Each of four swinging arms under a load carrier needs a bearing housing round its 25 mm pivot pin; that makes 800 a year. The fixed frame leaves 43 mm between its faces. At each end, 1 mm goes to a shim, 1.5 mm to a bush flange and 0.2 mm to play. Two flanged bushes, 28 mm outside and 15 mm deep behind a 35 mm flange, fit from the two ends. The arm is a pair of structural steel plates, together 25 or 30 mm thick, with 40.2 mm holes; their inner face lies 8 mm from the frame's inner face. The load is up to 7.1 kN across the pin, with a slow swing of 3° each way, indoors.

The frame gap sets the length: 43 less 2 x 2.7 is 37.6 mm. I turn the hub from S355, because it has to be welded to steel plates, and bore its seats to size after welding, when the distortion is over.

The outside is 40 mm, which leaves a 6 mm wall round the 28 mm bore and a face wide enough for the 35 mm flanges. At the inner end a collar of 48 mm, 5.3 mm long, gives the plates a shoulder, so they sit at the right distance from the frame without a gauge. The longer stack of plates ends 2.3 mm short of the outer end, which leaves a step for the weld.

Both bore mouths have 1 mm chamfers to start the bushes.

The model, in FreeCAD:

```python
"""Rocker hub, stood on its inner end: z = 0 lies 2.7 mm from the frame's inner face, and z runs outward along the pin."""

import math
import FreeCAD as App
import Part
from FreeCAD import Vector

LEAD_IN = 0.5
FRAME_T = 6
RAIL_Y = 216
LUG_Y = 265
PIVOT_BUSH = (25, 28, 16.5, 35, 1.5)  # bore, outside, length, flange, flange thickness
SHIM = (25, 35, 1)  # DIN 988; chosen from 0.1 to 2 thick, to suit the welded fork
HUB_D = 40
HUB_COLLAR_D = 48
HUB_END_PLAY = 0.2
HUB_INSET = SHIM[2] + HUB_END_PLAY + PIVOT_BUSH[4]
HUB_Y = RAIL_Y + FRAME_T + HUB_INSET
HUB_L = LUG_Y - HUB_INSET - HUB_Y
ARM_Y = 245
ARM_T = 15
LEVER_Y = ARM_Y - ARM_T


def chamfered(profile):
    """The corners (r, z) of a turned profile; a third number is the chamfer at that corner."""
    points = []
    for k, (r, z, *size) in enumerate(profile):
        for other in (profile[k - 1], profile[(k + 1) % len(profile)]) if size else ():
            step = size[0] / math.dist((r, z), other[:2])
            points.append((r + (other[0] - r) * step, z + (other[1] - z) * step))
        if not size:
            points.append((r, z))
    return points


def turned(profile):
    """Half section of a round piece, to revolve about z."""
    points = [Vector(r, 0, z) for r, z in chamfered(profile)]
    return Part.Face(Part.makePolygon(points + points[:1]))


HUB_PROFILE = [(PIVOT_BUSH[1] / 2, 0, 1), (HUB_COLLAR_D / 2, 0, 1), (HUB_COLLAR_D / 2, LEVER_Y - HUB_Y), (HUB_D / 2, LEVER_Y - HUB_Y), (HUB_D / 2, HUB_L, LEAD_IN), (PIVOT_BUSH[1] / 2, HUB_L, 1)]

hub = turned(HUB_PROFILE).revolve(Vector(0, 0, 0), Vector(0, 0, 1), 360)

result = hub
Part.show(result)
```
